A sprue picker's column turns by hand on a fixed iron pedestal at mould changes, and is clamped there in use. This part is the turning face under the column. Datum: the swivel axis at the sliding face.

- Below: a flat pedestal flange, 167 mm across, greased.
- Above: the column's flat foot with a 70 mm centring bore. Four M10 screws reach 10 mm below the foot's face, at x ±72, y 0 and x ±62.4, y 36.
- A pivot bolt, 25 mm shank and 44 mm head, pulls column and pedestal together; its head lies inside the 70 mm bore.
- A 9 mm locating pin passes at y -64.
- An 8 mm dowel stands 6 mm out of the pedestal at y 40. It must stop the column after 90 degrees, anticlockwise from above.
- Loads: 85 N m tipping; 1.8 kN across the pin.
- 400 a year.

The part needs a flat wearing face, threads and a centring step, all round one axis, so it is turned from S235 and then drilled and milled. Steel slides well on greased iron and takes the M10 threads.

The disc is 167 mm across, like the flange, which gives the tipping moment the widest base. It is 11 mm thick: the screws find 10 mm of thread and end 1 mm short of the sliding face.

A spigot of 69.95 × 4 mm centres the column. The pivot bolt's head bears on top of it, so the clamping force goes through steel.

The dowel runs in an arc milled into the underside, 8.4 mm wide and 6.5 mm deep, at 40 mm radius. Its centreline spans 90 degrees, clockwise from the dowel's first place, because the disc moves and the dowel doesn't. This leaves 0.5 mm over the dowel and 4.5 mm of metal above the slot. Pin and bolt bores have 0.5 mm lead-ins.

CAD program (CadQuery, mm):

```python
"""Swivel disc."""

import math
import cadquery as cq

SIDES = (-1, 1)
LEAD = 0.5  # lead-in chamfers
PLAY = 0.05
SWIVEL_MAX = 90
FLANGE_D = 167
DISC_T, SPIGOT_D, SPIGOT_H = 11, 70, 4
FLANGE_SCREWS = [(s * 72 * math.cos(math.radians(a)), 72 * math.sin(math.radians(a))) for s in SIDES for a in (0, 30)]
PIVOT_D = 25
PIN_D = 9
PIN_AT = 64
DOWEL_AT = 40
ARC_W = 8.4
ARC_DEEP = 6.5


def polar(r, angle):
    return (r * math.cos(math.radians(angle)), r * math.sin(math.radians(angle)))


# flange with its screw holes and pin seat
disc = (
    cq.Workplane("XY")
    .circle(FLANGE_D / 2)
    .extrude(DISC_T)
    .edges("%CIRCLE")
    .chamfer(LEAD)
    .faces(">Z")
    .workplane()
    .pushPoints(FLANGE_SCREWS)
    .hole(10)
    .pushPoints([(0, -PIN_AT)])
    .cskHole(PIN_D, PIN_D + 2 * LEAD, 90)
)

# spigot and pivot bore, both with a lead-in at the top
disc = (
    disc.faces(">Z")
    .workplane(origin=(0, 0, DISC_T))
    .circle((SPIGOT_D - PLAY) / 2)
    .extrude(SPIGOT_H)
    .faces(">Z")
    .workplane(origin=(0, 0, DISC_T + SPIGOT_H))
    .hole(PIVOT_D)
    .faces(">Z")
    .edges()
    .chamfer(LEAD)
)

# arc slot in the underside
inner, outer = DOWEL_AT - ARC_W / 2, DOWEL_AT + ARC_W / 2
start, middle, end = 90 - SWIVEL_MAX, 90 - SWIVEL_MAX / 2, 90
slot = (
    cq.Workplane("XY")
    .moveTo(*polar(inner, start))
    .threePointArc(polar(inner, middle), polar(inner, end))
    .tangentArcPoint(polar(outer, end), relative=False)
    .threePointArc(polar(outer, middle), polar(outer, start))
    .tangentArcPoint(polar(inner, start), relative=False)
    .close()
    .extrude(ARC_DEEP)
)

result = disc.cut(slot)
```
